Design the lower lid of a palm-sized servo that must pass through a 36 x 15.5 mm frame opening. It closes a 35.1 x 15.1 mm aluminium case whose mouth is 13.3 x 33.3 mm inside, with posts of 1.7 mm radius round four screws at ±5.35, ±15.35 mm from the middle. The screws are 1.6 mm with heads 2.8 x 0.5 mm, which must not stand out. Measured from the joint face, a circuit board lies 0.6 mm above, and a foam strip squeezed to 1.2 mm pushes it up with 3 N from the lid. A 12 mm motor centred at -5.75 mm ends 0.4 mm above the joint, and its wires hang to 0.45 mm below it. At the +17.55 mm end a rubber grommet, 6.8 mm wide inside, needs a free way. Dust must stay out; 10,000 a year.

The lid carries little load but needs a stepped joint, so it is moulded in glass-filled nylon, parted at the joint face.

It is 1.6 mm thick at the rim. The middle is hollowed to a 1.0 mm floor, 0.6 mm below the joint, which gives the foam its 1.2 mm and clears the motor wires by 0.15 mm. A lip 0.45 mm high enters the case mouth with 0.05 mm of play a side; it centres the lid and makes dust turn a corner. It stops 0.15 mm short of the board.

Under the motor the lip is cut down to 0.15 mm, leaving 0.25 mm to the can. At full height it would touch the can first and keep the lid off the case. It is also left out over 9.2 mm at the grommet. The screw seats are 0.6 mm deep, so the 0.5 mm heads lie below the surface with 1.0 mm of nylon under them. A recess 0.08 mm deep in one side takes the gate's stub.

CAD program (build123d, mm):

```python
"""Bottom cover. Z = 0 is its outer face; the joint face lies at BASE_TOP."""

import functools
import math
from collections import namedtuple
from build123d import *

WIDTH = 15.1
LENGTH = 35.1
BASE_TOP = 1.6
CORNER_CUT = 0.9
FIT = 0.05  # play a side in the stepped joints
INSIDE_R = 0.3
SCREW_X, SCREW_Y = 5.35, 15.35  # case screws
CLEAR_D = 1.8
POST_R, POST_BLEND = 1.7, 1.6  # corner posts round the screws
BACKLASH = 0.01
MOTOR_BACKLASH = 0.05  # the gears stand here only because their centres give the motor's place
Gear = namedtuple("Gear", "module teeth shift addendum backlash", defaults=[1.0, BACKLASH])
MOTOR_PINION, FIRST_WHEEL = Gear(0.3, 9, 0.48, 0.85), Gear(0.3, 36, -0.48, backlash=MOTOR_BACKLASH)
THIRD_PINION, OUTPUT_WHEEL = Gear(0.4, 11, 0.4, 0.9), Gear(0.4, 30, -0.4)


def centres(pinion, wheel):
    return pinion.module * (pinion.teeth + wheel.teeth) / 2


OUTPUT_Y = 9.2
MIDDLE_Y = OUTPUT_Y - centres(THIRD_PINION, OUTPUT_WHEEL)
MOTOR_Y = MIDDLE_Y - centres(MOTOR_PINION, FIRST_WHEEL)
MOUTH_WALL = 0.9
LEDGE_Z = 3.0
DECK_Z = 15.8
MOTOR_LENGTH = 13.8
FLOOR, LIP_W, BASE_EDGE = 1.0, 0.85, 0.4  # floor and lip
GATE_Y, GATE_RECESS_W, GATE_RECESS_DEPTH = 1.6, 1.8, 0.08  # the gate breaks off in this recess in the side
COVER_PLAY = 0.15  # between the lip and the board
CAN_PLAY, CAN_RELIEF = 0.25, 5.2  # the lip is lower under the motor's can, over this length, so that the cover seats on the case
SINK_D, SINK_DEPTH = 3.0, 0.6
BOARD_T = 0.8
BOARD_Z = LEDGE_Z - BOARD_T
RELIEF_W = 7.2
CORNERS = [(x, y) for x in (-SCREW_X, SCREW_X) for y in (-SCREW_Y, SCREW_Y)]
UP = (Align.CENTER, Align.CENTER, Align.MIN)


def level(z):
    return Plane.XY.offset(z)


def footprint(inset=0.0):
    """The case's plan, with its cut corners."""
    with BuildSketch() as plan:
        Rectangle(WIDTH - 2 * inset, LENGTH - 2 * inset)
        chamfer(plan.vertices(), CORNER_CUT - inset * (2 - math.sqrt(2)))
    return plan.sketch


def bay(inset, post_r=POST_R, blend=POST_BLEND):
    """The room between the walls and the four corner posts."""
    with BuildSketch() as plan:
        Rectangle(WIDTH - 2 * inset, LENGTH - 2 * inset)
        with Locations(*CORNERS):
            Circle(post_r, mode=Mode.SUBTRACT)
        with GridLocations(WIDTH, LENGTH, 2, 2):
            Rectangle(WIDTH - 2 * SCREW_X, LENGTH - 2 * SCREW_Y, mode=Mode.SUBTRACT)
        fillet(plan.vertices(), blend)
    return plan.sketch


@functools.cache
def make_bottom_cover():
    with BuildPart() as cover:
        with BuildSketch() as plan:
            add(footprint())
            fillet(plan.vertices(), 0.8)
        extrude(amount=BASE_TOP)
        fillet(cover.faces().sort_by(Axis.Z)[0].edges(), BASE_EDGE)
        with Locations((-WIDTH / 2, GATE_Y)):
            Box(2 * GATE_RECESS_DEPTH, GATE_RECESS_W, BASE_TOP, align=UP, mode=Mode.SUBTRACT)
        # The lip enters the case and centres the cover
        with BuildSketch(level(BASE_TOP)):
            add(bay(MOUTH_WALL + FIT, POST_R + FIT, POST_BLEND - FIT))
            with Locations((0, SCREW_Y - POST_R - LIP_W)):
                Rectangle(RELIEF_W + 2, LENGTH / 4, align=(Align.CENTER, Align.MIN), mode=Mode.SUBTRACT)
        extrude(amount=BOARD_Z - COVER_PLAY - BASE_TOP, taper=10)
        with BuildSketch(level(FLOOR)):
            add(bay(MOUTH_WALL + FIT + LIP_W, POST_R + FIT + LIP_W, POST_BLEND - FIT - LIP_W))
        extrude(amount=BOARD_Z - FLOOR, mode=Mode.SUBTRACT)
        fillet(cover.faces().filter_by_position(Axis.Z, FLOOR - 0.01, FLOOR + 0.01).filter_by(Plane.XY).edges(), INSIDE_R)
        # Relief in the lip under the motor's can
        with Locations((0, MOTOR_Y, DECK_Z - MOTOR_LENGTH - CAN_PLAY)):
            Box(WIDTH, CAN_RELIEF, BOARD_Z, align=UP, mode=Mode.SUBTRACT)
        # Screw seats
        with Locations(*(Plane((x, y, 0), z_dir=(0, 0, -1)) for x, y in CORNERS)):
            CounterBoreHole(CLEAR_D / 2, SINK_D / 2, SINK_DEPTH)
    return cover.part


result = make_bottom_cover()
```
